Four uprights carry the frame of a part store beside machine tools, and this one stands at the front right corner. Heights are from the floor: it starts on a foot plate at 70 mm, and 40 mm square rails are welded to its left and rear faces, centred at 140, 856 and 1,770 mm. Clear panes lie on its front and right faces, each with M5 screws on the middle of the face at 952, 1,313.5 and 1,675 mm, while a recessed sheet panel is screwed to its left face, M5 at 220 and 685 mm. It bears up to 1.2 kN; 40 are needed a year.

The leg has to meet 40 mm rails flush and offer flat faces to the panes, so it is square tube of the same 40 mm, S235 with a 3 mm wall. Sawn to 1,750 mm, it ends at 1,820 mm, 30 mm above the top rail. The load is slight: 1,200 N on about 430 mm² is under 3 MPa, so stiffness and welding decide the wall.

M5 threads cut in 3 mm would strip under panels that come off for service. Eight 7 mm holes take rivet nuts instead: three in front, three on the right and two on the left. Each is countersunk 1.5 mm, so pane and panel lie flat.

Front and right holes share the same heights. The nuts are 11 mm long and end 9 mm short of the tube's middle, so they do not meet inside.

The model, in CadQuery:

```python
"""Front right leg. z = 0 is its lower end, 70 mm above the floor; x runs to the right and y to the rear."""

import cadquery as cq

BAR, BAR_WALL, BAR_R = 40, 3, 4.5  # square tube: side, wall and outside corner radius
STATION_H = 1820
LEG_Z = 70
BENCH_Z = 876
BENCH_T = 4
BENCH_GAP = 2
PANEL_Z = (110, BENCH_Z - BAR)
FRONT_PANEL_TOP = 755
PANE_Z = (BENCH_Z + BENCH_T + BENCH_GAP, 1745)
PANEL_INSET = 70
RIVET_NUT, RIVET_SINK = {5: (7, 11), 6: (9, 13), 10: (13, 21)}, 1.5  # hole and length of the countersunk rivet nuts
RIGHT = (1, 0, 0)
LEFT = (-1, 0, 0)
FRONT = (0, -1, 0)
UP = (0, 0, 1)


def rivet_holes(body, side, heights, d):
    """Countersunk holes for rivet nuts in one wall of a square tube."""
    x, y, _ = side
    wall = cq.Workplane(cq.Plane((x * BAR / 2, y * BAR / 2, -LEG_Z), UP, side))
    hole = RIVET_NUT[d][0]
    return (
        body.copyWorkplane(wall)
        .pushPoints([(z, 0) for z in heights])
        .cskHole(hole, hole + 2 * RIVET_SINK, 90, depth=BAR_WALL)
    )


def tube(size, wall, r, length):
    inside = size - 2 * wall
    bore = cq.Workplane("XY").rect(inside, inside).extrude(length).edges("|Z").fillet(r - wall)
    return cq.Workplane("XY").rect(size, size).extrude(length).edges("|Z").fillet(r).cut(bore)


PANEL_SCREW_Z = (PANEL_Z[0] + PANEL_INSET + BAR, FRONT_PANEL_TOP - PANEL_INSET)
PANE_SCREW_Z = (PANE_Z[0] + PANEL_INSET, sum(PANE_Z) / 2, PANE_Z[1] - PANEL_INSET)

# the right legs carry their side panel on the inside
nuts = [(LEFT, PANEL_SCREW_Z), (FRONT, PANE_SCREW_Z), (RIGHT, PANE_SCREW_Z)]

leg = tube(BAR, BAR_WALL, BAR_R, STATION_H - LEG_Z)
for side, heights in nuts:
    leg = rivet_holes(leg, side, heights, 5)

result = leg
```
